- Seats the battery on a truck's flat steel deck and keeps it from sliding.
- Battery: 196 wide, 200 long (fore and aft), 296 high, 19 kg. It is lowered in from above by hand or hoist.
- Datum: the battery's centre.
- Two M10 rods stand up from the deck, 25 to the right of centre, 106 ahead and 106 behind. A strap across them presses the battery down.
- Room: 105 to the right, 113 to the left.
- Hardest stop, with the truck empty: 19 kg × 5.3 m/s² = 100 N.
- Dry air, some dust. One per truck, 120 a year.

With the strap holding the battery down, the tray only has to stop it sideways and fore and aft, against 100 N. A 2 mm DC01 sheet with two folds is enough; it is laser-cut, folded and zinc plated.

The folds make a channel 201 mm wide inside, with 2.5 mm of play on each side so the battery drops in without jamming. The lips are 18 mm high. Outside it measures 205, within the room given.

The ends have no lips. The tie rods do that work, since they stand only 1 mm off the battery's ends.

The rods also locate the tray. An ear 50 mm wide reaches 22 mm past each end of the battery, with an 11 mm hole over the rod. The battery's own weight and the strap hold the tray to the deck, so it has no screws.

CAD program (FreeCAD, mm):

```python
"""Battery tray."""

import FreeCAD as App
import Part
from FreeCAD import Vector

BATTERY_SIZE = (196, 200, 296)
TIE_OFF = 25
TIE_PITCH = 212
TRAY_T = 2
CLEARANCE = {3: 3.4, 4: 4.5, 5: 5.5, 6: 6.6, 8: 9, 10: 11}


def bends(shape, z):
    """The edges along the whole length of the tray at height z."""
    return [
        e for e in shape.Edges
        if abs(e.Length - BATTERY_SIZE[1]) < 0.01
        and e.BoundBox.YLength > BATTERY_SIZE[1] - 0.01
        and abs(e.CenterOfMass.z - z) < 0.01
    ]


half = BATTERY_SIZE[0] / 2 + TRAY_T + 2.5
length = BATTERY_SIZE[1]

tray = Part.makeBox(2 * half, length, 18, Vector(-half, -length / 2, 0))
tray = tray.cut(Part.makeBox(2 * (half - TRAY_T), length + 2, 18, Vector(-half + TRAY_T, -length / 2 - 1, TRAY_T)))
tray = tray.makeFillet(2 * TRAY_T, bends(tray, 0))
tray = tray.makeFillet(TRAY_T, bends(tray, TRAY_T))

strap = Part.makeBox(50, TIE_PITCH + 32, TRAY_T, Vector(TIE_OFF - 25, -(TIE_PITCH + 32) / 2, 0))
strap = strap.makeFillet(6, [e for e in strap.Edges if e.BoundBox.ZLength > TRAY_T / 2])
tray = tray.fuse(strap).removeSplitter()

for y in (-TIE_PITCH / 2, TIE_PITCH / 2):
    tray = tray.cut(Part.makeCylinder(CLEARANCE[10] / 2, TRAY_T + 2, Vector(TIE_OFF, y, -1)))

result = tray
Part.show(result)
```
